The moving mast of a forklift needs a cross-piece at its top, 200 a year, placed here from the centreline and from the rear face of the mast's two rails, whose flanges run from 190 to 240 mm out. Two lift rods push up on it 258 mm out and 50 mm behind, with up to 16.7 kN each, while chain sheaves hung from lugs 92 and 138 mm out on each side pull down about 16 kN a side. The fixed mast's rails start 10 mm behind, from 243 mm outward, and must be passed freely; the carriage's side plates, 162 to 182 mm out with their rear edges 13 mm ahead, must stop against its underside, and a measuring wire's M6 eye hangs 55 mm behind and 62 mm to the left.

Rods push up outside and sheaves pull down inside, so the piece is a beam in bending: 16.7 kN x 143 mm = 2.4 kN m between the sheaves. I cut it from 25 mm S355 plate. It is 125 mm deep fore and aft there, less 6 mm for the wire eye's hole, and the stress is 193 MPa, with no help counted from the rails. The steel yields at about 345.

The outline follows the neighbours. Outboard the front edge steps back to 14 mm behind the datum, 4 mm clear of the fixed rails. At the moving rails it meets their rear faces for welding. Between them a tongue reaches 38 mm ahead, 4 mm clear of each flange, and covers 25 mm of the carriage's side plates as their stop.

The rods' M12 screws are countersunk from above. The plate ends 290 mm out, 32 mm past the rods.

CAD program (CadQuery, mm):

```python
"""Inner head. X runs forward, y to the left from the centreline, z up; the moving rails' rear face is at x = -158, the plate's underside at z = 2074."""

import cadquery as cq

MAST_X = -88
OUTER, INNER, INNER_Y = (160, 55), (140, 50), 240  # rolled channels: depth, flange
MAST_BACK, INNER_BACK = MAST_X - OUTER[0] / 2, MAST_X - INNER[0] / 2
HEAD_Z = (2074, 2099)
CYLINDER_X = -208
CYLINDER_Y = 258
WIRE_AT = (-213, 62)  # draw-wire encoder
CARRIAGE_Y = (162, 182)
CLEAR = {3: 3.4, 4: 4.5, 5: 5.5, 6: 6.6, 8: 9, 10: 11, 12: 13.5, 16: 17.5, 20: 22}
SUNK = {4: 8.96, 5: 11.2, 6: 13.44, 8: 17.92, 10: 22.4, 12: 26.88, 16: 33.6}  # ISO 10642 heads
SIDES = (-1, 1)  # right, left

CYLINDERS = [(CYLINDER_X, side * CYLINDER_Y) for side in SIDES]

half = [
    (-245, 290),
    (MAST_BACK - 4, 290),
    (MAST_BACK - 4, INNER_Y - 2),
    (INNER_BACK, INNER_Y - 2),
    (INNER_BACK, CARRIAGE_Y[1] + 4),
    (-120, CARRIAGE_Y[1] + 4),
]
head = (
    cq.Workplane("XY", origin=(0, 0, HEAD_Z[0]))
    .polyline([*half, *((x, -y) for x, y in half[::-1])])
    .close()
    .extrude(HEAD_Z[1] - HEAD_Z[0])
    .edges("|Z and <X")
    .fillet(15)
    .faces(">Z")
    .workplane(origin=(0, 0, 0))
    .pushPoints(CYLINDERS)
    .cskHole(CLEAR[12], SUNK[12], 90)
    .faces(">Z")
    .workplane(origin=(0, 0, 0))
    .pushPoints([WIRE_AT])
    .hole(6)
)

result = head
```
